The stand of a handling arm draws cooling air for its control gear through four slots in its side walls. Each slot needs a dust filter.

- Slot: 200 mm long and 14 mm high, with square ends where the filter stands.
- Below: a flat ledge 4.2 mm wide. The filter may overhang it inward by up to 10 mm, but not outward.
- Above: the stand's flat lid, which comes down last and closes the slot to 14 mm.
- Flow: 35 m³/h through all four slots together, drawn by a small fan.
- No air may pass round the filter.
- Workshop dust and some oil mist; changed from outside as a service part.
- 600 a year, plus spares.

The fan is small, so the filter must be open, and leaks matter more than fineness. Four slots of 200 x 14 mm pass 35 m³/h at 0.87 m/s, slow enough for a plain strip of open foam.

I make the strip 16.5 mm high for a slot of 14. The lid then squeezes it by 2.5 mm, which closes the top and bottom edges without a frame or seal. Its length is 203 mm for a slot of 200, so that its ends are pressed against the walls too. At the slot's own length the ends would only just touch the walls. Soft foam is easily cut 1 mm short, and then dusty air would pass round the end; a strip of 203 mm cut that short is still squeezed by 2 mm. It is stuck to the ledge from both ends toward the middle, so that the spare length is pressed together and the strip doesn't bow.

It is 6 mm thick. With its outer face flush with the ledge it overhangs inward by 1.8 mm, and most of it still stands on the ledge.

A rectangle with no holes is laser-cut from sheet foam. 600 a year need no die, and a spare can be cut with a knife.

CAD program (build123d, mm):

```python
"""Air filter, drawn lying flat: x runs along the slot, y is the height before the lid squeezes it, z the thickness."""

from collections import namedtuple
from build123d import *

WORLD = Location()
Metric = namedtuple("Metric", "pitch clear head cbore key")
METRIC = {2: Metric(0.4, 2.4, 3.8, 4.4, 1.5), 2.5: Metric(0.45, 2.9, 4.5, 5, 2), 3: Metric(0.5, 3.4, 5.5, 6, 2.5),
          4: Metric(0.7, 4.5, 7, 8, 3), 5: Metric(0.8, 5.5, 8.5, 10, 4), 6: Metric(1, 6.6, 10, 11, 5),
          8: Metric(1.25, 9, 13, 15, 6), 10: Metric(1.5, 11, 16, 18, 8), 12: Metric(1.75, 13.5, 18, 20, 10), 16: Metric(2, 17.5, 24, 26, 14)}
Seat = namedtuple("Seat", "plane d depth cored lead", defaults=(0, 0))  # round pocket or bore; cored: the hole that is there before; lead: its chamfer
Spigot = namedtuple("Spigot", "plane d depth around")  # a round boss that is left standing in a wider circle
Pocket = namedtuple("Pocket", "plane corners depth")  # corners: (x, y) or (x, y, radius)
Rebate = namedtuple("Rebate", "plane corners depth")  # what lies outside the corners is cut away
Bevel = namedtuple("Bevel", "plane corners size")  # a chamfer round the outside of the corners
Groove = namedtuple("Groove", "plane size width depth")  # runs round an oblong: size is the x, y and corner radius of its middle line


def grid(x, y, centre=(0, 0)):
    return [(centre[0] + i * x / 2, centre[1] + j * y / 2) for i, j in ((1, 1), (-1, 1), (-1, -1), (1, -1))]


def oblong(x, y, r, centre=(0, 0)):
    return [(*p, r) for p in grid(x, y, centre)]


def outline(corners, plane=Plane.XY):
    """A polygon whose corners (x, y, radius) are rounded."""
    with BuildSketch(plane) as sketch:
        Polygon(*[c[:2] for c in corners], align=None)
        for x, y, r in (c for c in corners if len(c) == 3):
            fillet(sketch.vertices().sort_by_distance((x, y, 0))[0], r)
    return sketch.sketch


def turned(profile, frame=WORLD, mode=Mode.ADD):
    """Revolves a half section of (diameter, z) or (diameter, z, corner radius) about the frame's z."""
    section = outline([(c[0] / 2, *c[1:]) for c in profile], Plane(frame * Rot(90, 0, 0)))
    revolve(section, Axis(frame.position, Plane(frame).z_dir), mode=mode)


def machine(*features):
    """Cuts holes, seats and pockets into the part that is being built."""
    for f in features:
        if isinstance(f, Pocket):
            extrude(outline(f.corners, f.plane), -f.depth, dir=f.plane.z_dir, mode=Mode.SUBTRACT)
        elif isinstance(f, Rebate):
            extrude(outline(grid(1000, 1000), f.plane) - outline(f.corners, f.plane), -f.depth, dir=f.plane.z_dir, mode=Mode.SUBTRACT)
        elif isinstance(f, Bevel):
            foot, rise = f.plane.offset(-f.size), f.plane.z_dir * f.size
            add(Solid.extrude(outline(grid(1000, 1000), foot).face(), rise) - Solid.extrude_taper(outline(f.corners, foot).face(), rise, 45), mode=Mode.SUBTRACT)
        elif isinstance(f, Groove):
            x, y, r = f.size
            outer, inner = (outline(oblong(x + w, y + w, r + w / 2), f.plane) for w in (f.width, -f.width))
            extrude(outer - inner, -f.depth, dir=f.plane.z_dir, mode=Mode.SUBTRACT)
        elif isinstance(f, Seat) and f.lead:
            turned([(0, -f.depth), (f.d, -f.depth), (f.d, -f.lead), (f.d + 2 * f.lead, 0), (0, 0)], f.plane.location, Mode.SUBTRACT)
        elif isinstance(f, Spigot):
            turned(ring(f.around, f.d, -f.depth, 0), f.plane.location, Mode.SUBTRACT)
        elif isinstance(f, Seat):
            with Locations(f.plane):
                Cylinder(f.d / 2, f.depth, align=(Align.CENTER, Align.CENTER, Align.MAX), mode=Mode.SUBTRACT)
        else:
            with Locations(f.plane), Locations(*f.spots):
                top = (Align.CENTER, Align.CENTER, Align.MAX)
                Cylinder(f.d / 2, f.depth, align=top, mode=Mode.SUBTRACT)
                if f.kind == "tap":
                    pitch = METRIC[f.d].pitch
                    Cylinder((f.d - pitch) / 2, f.depth + 3 * pitch, align=top, mode=Mode.SUBTRACT)
                elif f.kind == "sunk":
                    Cone(0, f.head[0] / 2, f.head[0] / 2, align=top, mode=Mode.SUBTRACT)
                elif f.head:
                    Cylinder(f.head[0] / 2, f.head[1], align=top, mode=Mode.SUBTRACT)


def ring(outside, inside, z0, z1, edge=0):
    """Half section of a plain ring, its outer edges chamfered."""
    if not edge:
        return [(inside, z0), (outside, z0), (outside, z1), (inside, z1)]
    return [(inside, z0), (outside - 2 * edge, z0), (outside, z0 + edge), (outside, z1 - edge), (outside - 2 * edge, z1), (inside, z1)]


def flat_piece(corners, thickness, *features):
    with BuildPart() as piece:
        extrude(outline(corners), thickness, dir=(0, 0, 1))
        machine(*features)
    return piece.part


INLET_L = 200
INLET_H = 14
FILTER_T, FILTER_H = 6, INLET_H + 2.5  # it is stuck on the ledge, and the lid presses it down
FILTER_L = INLET_L + 3  # the slot's end walls squeeze it, even if it is cut a little short
FILTER_OUTLINE = grid(FILTER_L, FILTER_H)

result = flat_piece(FILTER_OUTLINE, FILTER_T)
```
